Twenty small rollers a year are needed for grippers that cut tomato stalks. Each turns on a hardened 4 mm pin and runs in a slot 8.2 mm wide, moving 22 mm at 60 mm/s with up to 520 N across it. On each end of the pin two rollers share the 9 mm between a slider and a guard, one in a jaw's slot that is 4 mm deep, the next in a frame's slot of 4.7 mm. There is grease, but plant sap reaches them too.

A bare pin sliding in the slots would waste much of the gripper's force in friction, so the roller must turn freely on its pin and touch one slot wall at a time. At 8 mm outside it has 0.2 mm of play in the slot; at 4.05 mm the bore has 0.05 mm on the pin, enough for grease.

Two rollers of 4 mm would fill 8 of the 9 mm, and the 1 mm left would be too much. The frame's slot begins 9 − 4.7 = 4.3 mm from the slider, but the inner roller could slide out to 5 mm. Then 0.4 mm of its full diameter, past a chamfer of 0.3 mm, would lie in the frame's slot, where it could touch a wall of each slot at once and skid. So the roller is 4.4 mm long, and its chamfers are 0.5 mm. That leaves 0.2 mm of end play, and the inner roller's full diameter stops at 9 − 4.4 − 0.5 = 4.1 mm, 0.2 mm short of the frame's slot. With 0.3 mm chamfers it would end level with that slot, and the play in the bores could still press its corner on the frame. The chamfers also keep the outer edges from digging in, and leave a contact line of 4.4 − 2 × 0.5 = 3.4 mm. With 520 N on it, steel on steel, the pressure is about 1,180 MPa. That calls for a hardened roller, and sap calls for stainless, so I choose 420.

I turn it with stock to spare, harden it, then grind outside and bore, since hardening moves both. On the pin the pressure is only 520 / (4 × 4.4) = 30 MPa.

The model, in FreeCAD:

```python
"""Roller."""

import FreeCAD as App
import Part
from FreeCAD import Vector

PIN_D = 4
ROLLER_D = 8
ROLLER_L = 4.4  # two of them leave 0.2 mm of end play between slider and guard


def turned(profile):
    """Revolves (radius, z) points about z."""
    points = [Vector(x, 0, z) for x, z in profile]
    face = Part.Face(Part.makePolygon(points + points[:1]))
    return face.revolve(Vector(0, 0, 0), Vector(0, 0, 1), 360)


r, bore, c = ROLLER_D / 2, PIN_D / 2 + 0.025, 0.5
roller = turned([(bore, 0), (r - c, 0), (r, c), (r, ROLLER_L - c), (r - c, ROLLER_L), (bore, ROLLER_L)])

result = roller
Part.show(result)
```
